At each end of a cutting table's two long rails something must stop the gantry if its electronic limits fail.

What it meets, from the mounting face and the middle of that face's height:
- The mounting face is an upright steel flat, 8 mm thick and 70 mm high, with 25 mm of length free beyond the rail. It can be drilled and tapped.
- A rubber buffer, 20 mm across with a 9 mm long M6 stud, faces the gantry. Its axis is 38 mm out and 7 mm up.
- The rack's end stops 4.8 mm short of the block's place, centred 10.5 mm out and 18 mm down. It must be held against creeping lengthwise, with adjustment.

Load: 14 kN along the rail at the buffer, in a rare crash at full speed. Workshop air. The yearly need is 240.

A crash pushes with 14 kN at 38 mm from the mounting face, so the block wants to tip. I saw it from 6061-T6 flat, 50 x 25 x 62 mm, which uses the full 25 mm of free length. At its root the bending stress is 532 N m / 6,410 mm³ = 83 MPa, which the alloy bears easily.

The screws are the tight point. Two M8 pass right through, 22 mm apart, with sunk heads. Tipping about the edge 12.5 mm away loads each with 14 x 38 / 12.5 / 2 = 21 kN. That is 580 MPa in an M8, the limit of grade 8.8, so the screws are of grade 10.9 or better. It also brings threads in 8 mm of mild steel close to yield. I accept this for a rare crash, after which screws and threads must be inspected.

Two M6 threads run through the 25 mm thickness. One takes the buffer. The other takes a long screw that is turned in until it butts on the rack's end.

The model, in CadQuery:

```python
"""Stop block. Its two M8 bear 14 kN at the buffer. The screw in its face butts on the rack's end.

The origin is on the mounting face, at the middle of the block, 3 below the middle of that face's height; x points out, y along the rail, z up.
The constants for places count from the table's middle in x and from the floor in z.
"""

import cadquery as cq

CLEAR = {3: 3.4, 4: 4.5, 5: 5.5, 6: 6.6, 8: 9}
COUNTERBORE = {4: 7.5, 5: 9.5, 6: 11.1, 8: 14}
FRAME_X = 965
SEAT_T = 8
BEDDING_T = 2
SEAT_X = FRAME_X + SEAT_T + BEDDING_T
STOP_BLOCK = (50, 25, 62)
STOP_Z = 737
STOP_SCREW_Z = (736, 758)
STOP_SINK = 7.5
RACK_STOP_Z = 722
BUFFER_X = 1011
BUFFER_Z = sum(STOP_SCREW_Z) / 2
RACK = 17

STOP_X = FRAME_X + SEAT_T
RACK_MID = SEAT_X + RACK / 2

wide, thick, high = STOP_BLOCK
part = cq.Workplane("XY").box(wide, thick, high, centered=(False, True, True))
part = (
    part.copyWorkplane(cq.Workplane("YZ", origin=(wide, 0, 0)))
    .pushPoints([(0, z - STOP_Z) for z in STOP_SCREW_Z])
    .cboreHole(CLEAR[8], COUNTERBORE[8], STOP_SINK)
)
part = (
    part.copyWorkplane(cq.Workplane("XZ", origin=(0, -thick / 2, 0)))
    .pushPoints([(x - STOP_X, z - STOP_Z) for x, z in ((BUFFER_X, BUFFER_Z), (RACK_MID, RACK_STOP_Z))])
    .hole(6)
)

result = part
```
